Design the insert that guides weed from a window in a tube to a knife, and then along an auger to a burr. z = 0 is the burr's end.

- Tube: bore 44 mm; window on top from z = 19 to 50, 31 mm wide; M3 screws through its wall at z = 5, above and below.
- Burr ring, 32 mm outside: must be held at z = 0.
- Auger and knife: 25 mm across, up to z = 30.
- Cutting plate: 29 mm wide, 2.8 mm thick, its knife side at z = 30. It slides in from above, from 21 mm over the axis to 15 mm under it. An M3 screw with a 12 mm washer at z = 25.5 holds it. Weed passes through five slots in it, 3.5 mm wide and 6.3 to 12.3 mm from the axis, spread over the half circle above the shaft. One more slot, 7.8 mm wide and open at the plate's foot, straddles the shaft.
- Shaft: 7 mm, growing to 8 mm between z = 50.5 and 53.5. A lip seal sits in a wall at z = 53.

Threads must not reach the bare shaft or the seal, and pulp must not turn with the auger. A jam gives 0.45 N m. One a year.

Barrel, guide slot and throat meet in a few centimetres, with hollows in three directions. Sintered PA12 gives them in one piece, 43.7 mm across and 52.5 mm long, which stops 0.5 mm short of the sealed wall.

Up to the plate the bore is 27.4 mm. Six ribs, 2 mm wide, stand in to 25.8 mm, which leaves 0.4 mm to the auger. They scrape it, and stop the pulp from turning along with it.

The plate's slot has 0.3 mm of play, and a flat on top carries the washer. Behind the plate the throat is 25 mm wide. Its floor lies 3 mm below the axis and ramps up toward the far edge of the window, so weed slides to the slots.

The shaft crosses this throat. I leave a sleeve of 11.6 mm round it, bored 7.8 mm, that runs on to the end of the liner: threads in the throat find nothing turning there, and no open way to the seal. On the knife's side, the plate's foot slot and the 0.4 mm round the shaft stay open, so fine chopped threads can still creep along to the seal. There the liner misses the brief, and must change: a tongue on it, 7 mm wide and 2.5 mm high, has to fill the foot slot under the shaft, where the plate slides down over it, and a felt ring, 7 mm inside, 10 mm outside and 3 mm thick, glued into the liner's far end, has to stop what slips past. Until then, look at the seal's lip whenever the liner is out. Three 4 mm holes take threaded inserts, as screws cut straight into nylon wear out.

The model, in FreeCAD:

```python
"""Auger liner. Its z = 0 is the burr's end, and its x points down. The constants' places along the tube count from 256 mm before that end; the grille is the cutting plate."""

import FreeCAD as App
import Part
from FreeCAD import Vector

LEAD_IN = 0.5
INSERT_D = 4
MOUTH_D = 50
MOUTH_PLUG = 43.7
LINER_AT = 256
LINER_SCREWS = 261
WINDOW_AT = 275
WINDOW_END = 306
THROAT_W, THROAT_FLOOR, THROAT_RAMP_AT, THROAT_RAMP_H, SHROUD_D = 25, 3, 296, 15, 11.6  # it leads down to the grille; a shroud covers shaft and lip seal
GRILLE_AT, GRILLE_T, GRILLE_W, GRILLE_TOP, GRILLE_FOOT, GRILLE_CORNER, GRILLE_PLAY = 286, 2.8, 29, 21, 15, 4, 0.3  # it draws out upward once one screw is off
GRILLE_SCREW_AT = 281.5
LINER_END, LINER_BORE, RIBS, RIB_W, RIB_BORE = 308.5, 27.4, 6, 2, 25.8  # ribs strip the flight, and keep the pulp from turning with it
SHANK_HOLE = 7.8
JOURNAL_LEAD_IN = 3
SEAL = (8, 16, 7)


def radial(r, z, angles):
    """Places round the z axis whose own z points outward."""
    outward = App.Placement(Vector(r, 0, z), App.Rotation(Vector(0, 1, 0), 90))
    return [App.Placement(Vector(), App.Rotation(Vector(0, 0, 1), angle)) * outward for angle in angles]


def half_section(*points):
    """The (r, z) outline of a round piece, to revolve about z."""
    corners = [Vector(r, 0, z) for r, z in points]
    return Part.Face(Part.makePolygon(corners + corners[:1]))


def tube_screws(station, origin, d=MOUTH_PLUG):
    """The pair of radial screws, above and below, that holds a piece in the mouth tube."""
    return radial(d / 2, station - origin, (0, 180))


LINER_L, GRILLE_BACK = LINER_END - LINER_AT, GRILLE_AT + GRILLE_T
LINER_OUTSIDE = [(MOUTH_PLUG / 2 - LEAD_IN, 0), (MOUTH_PLUG / 2, LEAD_IN), (MOUTH_PLUG / 2, LINER_L - LEAD_IN), (MOUTH_PLUG / 2 - LEAD_IN, LINER_L)]
LINER_INSIDE = [(SEAL[0] / 2 + 0.5, LINER_L), (SHANK_HOLE / 2, LINER_L - JOURNAL_LEAD_IN), (SHANK_HOLE / 2, GRILLE_AT - LINER_AT), (LINER_BORE / 2, GRILLE_AT - LINER_AT), (LINER_BORE / 2, 0)]
LINER_HOLES = [*tube_screws(LINER_SCREWS, LINER_AT), *radial(GRILLE_TOP, GRILLE_SCREW_AT - LINER_AT, [180])]
LINER_HOLE_DEPTH = (MOUTH_PLUG - LINER_BORE) / 2 + 1

section = half_section(*LINER_OUTSIDE, *LINER_INSIDE)
front, back, ramp, end = (z - LINER_AT for z in (GRILLE_AT - GRILLE_PLAY, GRILLE_BACK, THROAT_RAMP_AT, WINDOW_END))

outline = [(THROAT_FLOOR, back), (THROAT_FLOOR, ramp), (THROAT_FLOOR - THROAT_RAMP_H, end), (-MOUTH_D, end), (-MOUTH_D, back)]
corners = [Vector(x, -THROAT_W / 2, z) for x, z in outline]
throat = Part.Face(Part.makePolygon(corners + corners[:1])).extrude(Vector(0, THROAT_W, 0))
throat = throat.cut(Part.makeCylinder(SHROUD_D / 2, LINER_L))

liner = section.revolve(Vector(0, 0, 0), Vector(0, 0, 1), 360)
rib = Part.makeBox(RIB_W, RIB_W, front, Vector(RIB_BORE / 2, -RIB_W / 2, 0))
ribs = [rib.rotated(Vector(0, 0, 0), Vector(0, 0, 1), (i + 0.5) * 360 / RIBS) for i in range(RIBS)]
liner = liner.multiFuse(ribs).removeSplitter()
liner = liner.cut(throat)

slot_w = GRILLE_W + 2 * GRILLE_PLAY
slot = Part.makeBox(MOUTH_D, slot_w, back - front, Vector(GRILLE_FOOT - MOUTH_D, -slot_w / 2, front))
slot = slot.makeFillet(GRILLE_CORNER - 1, [e for e in slot.Edges if e.BoundBox.ZLength > (back - front) / 2])
liner = liner.cut(slot)

land = Part.makeBox(MOUTH_D, MOUTH_D, back + LINER_AT - WINDOW_AT, Vector(-GRILLE_TOP - MOUTH_D, -MOUTH_D / 2, WINDOW_AT - LINER_AT))  # land for the grille's washer
liner = liner.cut(land)

for place in LINER_HOLES:
    hole = Part.makeCylinder(INSERT_D / 2, LINER_HOLE_DEPTH, Vector(0, 0, -LINER_HOLE_DEPTH))
    liner = liner.cut(hole.transformed(place.toMatrix()))

result = liner.removeSplitter()
Part.show(result)
```
